Inside a robot's wrist, one drive must pass through another. This part carries the outer drive from a spur wheel to a bevel pinion, 107 N m at its peak and about 1,300 rpm, while a 17 mm shaft spins inside it at 5,660 rpm.

Measure from the rear face of its ball bearing, which is 25 x 47 x 12:

- The spur wheel, steel with a plain 28 mm bore, lies from 15 to 31 mm. Its root circle is about 131 mm.
- The bevel pinion's splined socket, 28 teeth of module 1, opens at 328 mm and is 24.5 deep. It must slide on at assembly.
- Between wheel and pinion the part runs through a 34 mm bore.

Wheel and bearing both go on from the rear. It works in gear oil. Make 1,500 a year.

Precision tube of 42CrMo4 saves drilling 352 mm deep. A 20 mm bore leaves 1.5 mm all round the inner shaft, and the 30 mm outside leaves 2 mm in the surrounding bore.

The diameters fall toward the rear, so that each piece slides up to its own shoulder: 30 for the body, 28.06 for the wheel, 25.01 for the bearing. The wheel is shrunk on, because a keyway would nearly cut through a 4 mm wall. With 0.06 mm of interference it holds about 250 N m, over twice the peak.

The front end has a hobbed spline 24 mm long, with 0.5 mm left to the socket's floor. Behind it a neck of 25.4 mm lets the hob run out. This neck carries the full torque: with a polar modulus of 1,980 mm³, 107 N m gives 54 MPa.

The tube is bought 32 mm outside and turned to size all along, because one drawn to 30 mm may come 0.08 mm over, and the socket has only 0.04 mm to spare across the spline's tips. The two seats are then ground.

The model, in CadQuery:

```python
"""Hollow shaft. z runs forward from the wrist housing's rear face; the rear face of the ball bearing lies at z = 34."""

import math
import cadquery as cq


def polar(radius, angle):
    return radius * math.cos(math.radians(angle)), radius * math.sin(math.radians(angle))


WHEEL_SHRINK = 0.06  # a ground shaft is this much over the bore of a spur wheel
ARM_LENGTH = 1200
BACKLASH = 0.04
SPLINE_MODULE, SPLINE_LENGTH = 1, 24
LARGE_SPLINE = 28
ARM_FRONT = 763
BEARINGS = {"6005": (25, 47, 12)}
SEAT = 0.01  # a journal is this much over its bearing's bore (k5), and a seat under its outside (N7)
BULKHEAD = 46
SPUR_WIDTH = 16
A5_WHEEL_Z = 49
A5_WHEEL_BORE = 28
HOB_RUN_OUT = 11
WRIST_CENTRE = ARM_LENGTH - ARM_FRONT  # from the wrist housing's rear face
HOLLOW_SHAFT_BORE = 20
HOLLOW_SHAFT_END = 51


def flank(module, teeth, backlash, pressure=20, steps=4, dedendum=1.25):
    """One side of an involute tooth from root to tip, as (radius, radians from the tooth's middle)."""
    pitch, angle = module * teeth / 2, math.radians(pressure)
    base, root, tip = pitch * math.cos(angle), pitch - dedendum * module, pitch + module
    middle = (math.pi * module / 2 - backlash) / (2 * pitch) + math.tan(angle) - angle
    radii = [max(base, root) + (tip - max(base, root)) * k / steps for k in range(steps + 1)]
    side = [(r, middle - math.tan(math.acos(base / r)) + math.acos(base / r)) for r in radii]
    return [(root, middle)] * (root < base - 0.05) + side


def gear_points(module, teeth, backlash, pressure=20, steps=3, dedendum=1.25):
    side = flank(module, teeth, backlash, pressure, steps, dedendum)
    tooth = [(r, -a) for r, a in side] + side[::-1]
    return [polar(r, math.degrees(a) + 360 * k / teeth) for k in range(teeth) for r, a in tooth]


def root_d(teeth):
    """The neck behind a spline, into which the hob runs out."""
    return SPLINE_MODULE * (teeth - 2.5) - 0.1


def tip_d(teeth):
    return SPLINE_MODULE * (teeth + 2)


def stepped(start, *steps, hole=0, edge=0.5):
    """Profile of a shaft from z = start through (diameter, end) steps, chamfered at both ends."""
    points, z = [], start
    for d, end in steps:
        points += [(d / 2, z), (d / 2, end)]
        z = end
    (r0, _), (r1, _) = points[0], points[-1]
    return [(hole / 2, start), (r0 - edge, start), (r0, start + edge), *points[1:-1], (r1, z - edge), (r1 - edge, z), (hole / 2, z)]


def hob(teeth, start, length):
    return (
        cq.Workplane("XY", origin=(0, 0, start))
        .circle(tip_d(teeth))
        .polyline(gear_points(SPLINE_MODULE, teeth, BACKLASH / 2, steps=4))
        .close()
        .extrude(length)
    )


def hollow_shaft_profile():
    (d, _, width), end = BEARINGS["6005"], WRIST_CENTRE - HOLLOW_SHAFT_END
    return stepped(BULKHEAD - width, (d + SEAT, BULKHEAD), (A5_WHEEL_BORE + WHEEL_SHRINK, A5_WHEEL_Z + SPUR_WIDTH), (tip_d(LARGE_SPLINE), end - SPLINE_LENGTH - HOB_RUN_OUT),
                   (root_d(LARGE_SPLINE), end - SPLINE_LENGTH), (tip_d(LARGE_SPLINE), end), hole=HOLLOW_SHAFT_BORE)


result = (
    cq.Workplane("XZ")
    .polyline(hollow_shaft_profile())
    .close()
    .revolve(360, (0, 0, 0), (0, 1, 0))
    .cut(hob(LARGE_SPLINE, WRIST_CENTRE - HOLLOW_SHAFT_END - SPLINE_LENGTH, SPLINE_LENGTH))
)
```
